A robot's wrist hangs in a fork. This piece joins the fixed ring of the wrist's reducer to one side of the fork, and goes in from outside.

Zero is the reducer's fixed face, plus is outward. The reducer has a 34 mm recess, 2.5 mm deep, six M3 threads and two 3 mm dowel places on a 44 mm circle, all 45° apart, with the dowels at 0° and 180°. The fork's wall spans 1 to 9 mm, with a 51 mm bore and six M3 threads on a 57.5 mm circle, the first at 30°; its outer face is machined to 65 mm across. The input pulley's shaft runs through the middle in a 6804 bearing (20 x 32 x 7), which must end flush with your outer face. The pulley's rim starts at 15.5 mm, and screw heads must clear it. Peak torque is 30 N m. 60 a year.

All the fits are round and on one axis, so the hub is turned from 6061 bar and drilled in a jig. At 60 a year that beats a casting.

A 33.96 mm spigot enters the reducer's recess, a 50.96 mm barrel fits the fork's bore, and a 64 mm flange, 3 mm thick, lands on the fork's outer face. The outer face lies at 12 mm. M3 cap heads then end at 15 mm and pass the pulley by 0.5 mm.

The bearing's seat is 7 mm deep, bored 0.008 mm under 32 mm. Below it the hole narrows to 29 mm, which stops the outer ring.

Six screws into the reducer hold 6 × 3 kN × 0.15 × 22 mm = 59 N m by friction, about twice the peak. Two reamed 3 mm holes take diamond dowels to set the angle. Their heads are relieved toward the axis, since round ones would fight the spigot, which does the centring. The screw holes leave 1.8 mm of metal to the barrel's outside, which is thin, but the fork's bore surrounds it.

The part in build123d (millimetres):

```python
"""Wrist hub."""

import functools
import math
from collections import namedtuple
from build123d import *

LEAD_IN = 0.5
PILOT_PLAY = 0.04
BEARING_PRESS = 0.008
PITCH = {3: 0.5, 4: 0.7, 5: 0.8, 6: 1, 8: 1.25, 10: 1.5, 12: 1.75, 16: 1.5}  # ISO coarse, but for M16 x 1.5
CLEARANCE = {3: 3.4, 4: 4.5, 5: 5.5, 6: 6.6, 8: 9, 10: 11, 12: 13.5}
Reducer = namedtuple("Reducer", "size ratio outer inner length step out_circle in_circle screw count in_count gear hub bore recess grams mean peak")  # the last two in N m
SIZE_14 = Reducer(14, 80, 70, 51, 23.5, 7, 64, 44, 3, 6, 6, 36, 20, 0, 34, 410, 14, 30)  # the full-length, high-torque gear
Hub = namedtuple("Hub", "reducer wall outer circle thick screw count")
WRIST_HUB = Hub(SIZE_14, 9, 64, 57.5, 3, 3, 6)
EX, EY, EZ = Vector(1, 0, 0), Vector(0, 1, 0), Vector(0, 0, 1)
ON_FLOOR = (Align.CENTER, Align.CENTER, Align.MIN)
CUT = Mode.SUBTRACT


def frame(at, axis, x=None):
    """The place whose z runs along axis."""
    axis = Vector(axis).normalized()
    x = Vector(x or (EY if abs(axis.X) > 0.5 else EX))
    return Plane(at, x_dir=x - axis * x.dot(axis), z_dir=axis).location


def polar(r, angle):
    return r * math.cos(math.radians(angle)), r * math.sin(math.radians(angle))


def bolt_circle(d, count, first=None):
    first = 180 / count if first is None else first
    return [polar(d / 2, first + 360 * k / count) for k in range(count)]


def spline_holes(unit):
    """Places of the screws, and of the two dowels between them, on a reducer's circular spline."""
    places = bolt_circle(unit.in_circle, unit.in_count + 2, 0)
    pins = places[:: len(places) // 2]
    return [p for p in places if p not in pins], pins


def polygon(points, radius=0):
    with BuildSketch() as shape:
        with BuildLine():
            Polyline(*points, close=True)
        make_face()
        if radius:
            fillet(shape.vertices(), radius)
    return shape.sketch


def rod(at, axis, d, length, mode=Mode.ADD):
    with Locations(frame(at, axis)):
        Cylinder(d / 2, length, align=ON_FLOOR, mode=mode)


def spun(profile, mode=Mode.ADD):
    """A profile (radius, z) revolved about z."""
    revolve(Plane.XZ * polygon(profile), Axis.Z, mode=mode)


def stepped(outside, inside=(), edge=LEAD_IN):
    """The profile of a turned piece from its steps (diameter, from, to), with its outer corners chamfered."""
    inside = inside or [(0, outside[0][1], outside[-1][2])]
    points = [Vector(d / 2, z) for d, *ends in outside for z in ends] + [Vector(d / 2, z) for d, *ends in inside for z in ends][::-1]
    profile = []
    for before, p, after in zip(points[-1:] + points, points, points[1:] + points[:1]):
        if edge and p.X > 0 and (p - before).cross(after - p).Z > 0 and min((p - before).length, (after - p).length) > 2.4 * edge:
            profile += [p + (q - p).normalized() * edge for q in (before, after)]
        else:
            profile.append(p)
    return [(p.X, p.Y) for p in profile]


Cut = namedtuple("Cut", "kind at axis d depth")


def cuts(kind, place, d, depth, points=((0, 0),), z=0):
    plane = Plane(place)
    return [Cut(kind, plane.from_local_coords((x, y, z)), plane.z_dir, d, depth) for x, y in points]


def tap_depth(cut):
    return cut.depth + (2 * PITCH[cut.d] if cut.kind == "nut" else 0)


def tap_drill(cut):
    """Diameter and full depth of the hole under a thread."""
    return round(cut.d - PITCH[cut.d] + 0.01, 1), tap_depth(cut) + 2 * PITCH[cut.d]


@functools.cache
def cutter(kind, d, depth):
    r = d / 2
    with BuildPart() as tool:
        if kind in ("tap", "nut"):
            cut = Cut(kind, None, None, d, depth)
            (core, deep), depth = tap_drill(cut), tap_depth(cut)
            spun([(0, 0), (r, 0), (r, -depth), (core / 2, -depth), (core / 2, -deep), (0, -deep - 0.3 * core)])
        elif kind in ("ream", "mark"):
            deep = depth + (kind == "ream")
            spun([(0, 0), (r, 0), (r, -deep), (0, -deep - 0.3 * d)])
        elif kind == "fit":
            spun([(0, 0), (r + LEAD_IN, 0), (r, -LEAD_IN), (r, -depth), (0, -depth)])
        else:
            rod((0, 0, 0), EZ if kind == "seat" else -EZ, d, depth)
    return tool.part


def machine(features):
    for kind in ("seat", "fit", "bore", "drill", "mark", "ream", "nut", "tap"):
        if tools := [frame(c.at, c.axis) * cutter(c.kind, c.d, c.depth) for c in features if c.kind == kind]:
            add(tools, mode=CUT)


def spline_cuts(place, unit, depth):
    bolts, pins = spline_holes(unit)
    return cuts("drill", place, CLEARANCE[unit.screw], depth, bolts) + cuts("ream", place, unit.screw, depth, pins)


Turned = namedtuple("Turned", "profile cuts", defaults=((),))


def turned_hub(hub):
    unit, top = hub.reducer, hub.wall + hub.thick
    bore = [(unit.hub + 6, -2, top)] if unit.bore else [(unit.hub + 9, -2, top - 7), (32 - BEARING_PRESS, top - 7, top)]  # for a 6804 bearing
    profile = stepped([(unit.recess - PILOT_PLAY, -2, 0), (unit.inner - PILOT_PLAY, 0, hub.wall), (hub.outer, hub.wall, top)], bore)
    inner = spline_cuts(Pos(0, 0, top), unit, top + 0.5)
    return Turned(profile, inner + cuts("drill", Pos(0, 0, top), CLEARANCE[hub.screw], hub.thick + 0.5, bolt_circle(hub.circle, hub.count)))


piece = turned_hub(WRIST_HUB)

with BuildPart() as part:
    spun(piece.profile)
    machine(piece.cuts)

result = part.part
```
